Pupils should read this part as an animal's face: it carries the range sensor at the front of a robot car's panning head. Heights count from the top of the 2.5 mm base that it stands on. The sensor's axis is at 15.8 mm. Its two transducers are 16 mm across and 26 mm apart and look forward through the part; its board, 45 x 20 mm, has M1.6 screws on 41 x 16 mm. A crystal, 10.8 x 4.4 mm over its rim, stands on the board's front, centred 7.5 mm below the sensor's axis.

The base has two slots, 8.65 x 2.65 mm, centred 8 mm to each side, for glued joints. Expect pokes of 8 N at eye height. The top may reach 45 mm. Dry rooms, 3,000 pieces a year.

The sensor already suggests the face: two transducers for eyes and the crystal's opening for a mouth. Laser cutting adds any outline at no tooling cost, so the 2.5 mm MDF gets cat's ears, whose rounded tips reach a height of 34.7 mm, and a small tuft between them.

The eye holes are 16.4 mm, 0.2 mm clear all round, and the mouth is a slot of 11 x 4.6 mm. A width of 46.5 mm covers the board and leaves 2 mm beside each eye. The four screw holes are 1.8 mm.

Two tabs, 8.5 mm wide, go into the base. They are 2.9 mm long, so they stand 0.4 mm proud below it, with chamfered tips that find the slots. A poke gives 8 x 15.8 = 126 N mm at their root. Both tabs together have 17.7 mm³, so the stress is 7 MPa.

The part in FreeCAD (millimetres):

```python
"""Face. The origin lies in the middle of the edge that stands on the base."""

import FreeCAD as App
import Part
from FreeCAD import Vector

SHEET = 2.5  # all MDF parts
M16_CLEAR = 1.8
FACE_W = 46.5
BROW_H = 28
EAR_H = 35.5
EAR_ROOT_X, EAR_TIP_X, TUFT_X, TUFT_ROOT_X, TUFT_H, CREST_H = 15.5, 22.8, 9.4, 6.7, 30.4, 29.3
EYE_H, EYE_PITCH, EYE_HOLE_D = 15.8, 26, 16.4
MOUTH_H, MOUTH = 8.3, (11, 4.6)
FACE_TAB_X, FACE_TAB_W, FACE_TAB_L = 8, 8.5, 2.9  # the tabs stand proud under the base
SENSOR_HOLES = (41, 16)


def both_sides(points):
    return [(side * x, y) for x, y in points for side in (-1, 1)]


tab_in, tab_out = FACE_TAB_X - FACE_TAB_W / 2, FACE_TAB_X + FACE_TAB_W / 2
tab_chamfer = FACE_TAB_L - SHEET
tab = [(tab_in, 0), (tab_in, -SHEET), (tab_in + tab_chamfer, -FACE_TAB_L), (tab_out - tab_chamfer, -FACE_TAB_L), (tab_out, -SHEET), (tab_out, 0)]
half = tab + [(FACE_W / 2, 0), (FACE_W / 2, EAR_H - 2), (EAR_TIP_X, EAR_H), (EAR_ROOT_X, BROW_H), (TUFT_X, BROW_H), (TUFT_X - 0.3, TUFT_H), (TUFT_ROOT_X, CREST_H)]
points = half + [(-x, y) for x, y in reversed(half)]
outline = Part.makePolygon([Vector(x, y, 0) for x, y in points + points[:1]])
face = Part.Face(outline).extrude(Vector(0, 0, SHEET))

# round the ear tips
ear_tips = [e for e in face.Edges if all(abs(v.Y - EAR_H) < 1e-4 for v in e.Vertexes)]
face = face.makeFillet(0.8, ear_tips)

# HC-SR04 transducers and screws
holes = [Part.makeCylinder(EYE_HOLE_D / 2, SHEET, Vector(x, y, 0)) for x, y in both_sides([(EYE_PITCH / 2, EYE_H)])]
screw_x, screw_dy = SENSOR_HOLES[0] / 2, SENSOR_HOLES[1] / 2
for x, y in both_sides([(screw_x, EYE_H - screw_dy), (screw_x, EYE_H + screw_dy)]):
    holes.append(Part.makeCylinder(M16_CLEAR / 2, SHEET, Vector(x, y, 0)))

mouth_r = MOUTH[1] / 2
mouth_x = MOUTH[0] / 2 - mouth_r
low, high = MOUTH_H - mouth_r, MOUTH_H + mouth_r
mouth = Part.Wire([
    Part.LineSegment(Vector(-mouth_x, low, 0), Vector(mouth_x, low, 0)).toShape(),
    Part.Arc(Vector(mouth_x, low, 0), Vector(MOUTH[0] / 2, MOUTH_H, 0), Vector(mouth_x, high, 0)).toShape(),
    Part.LineSegment(Vector(mouth_x, high, 0), Vector(-mouth_x, high, 0)).toShape(),
    Part.Arc(Vector(-mouth_x, high, 0), Vector(-MOUTH[0] / 2, MOUTH_H, 0), Vector(-mouth_x, low, 0)).toShape(),
])
holes.append(Part.Face(mouth).extrude(Vector(0, 0, SHEET)))

result = face.cut(holes)
Part.show(result)
```
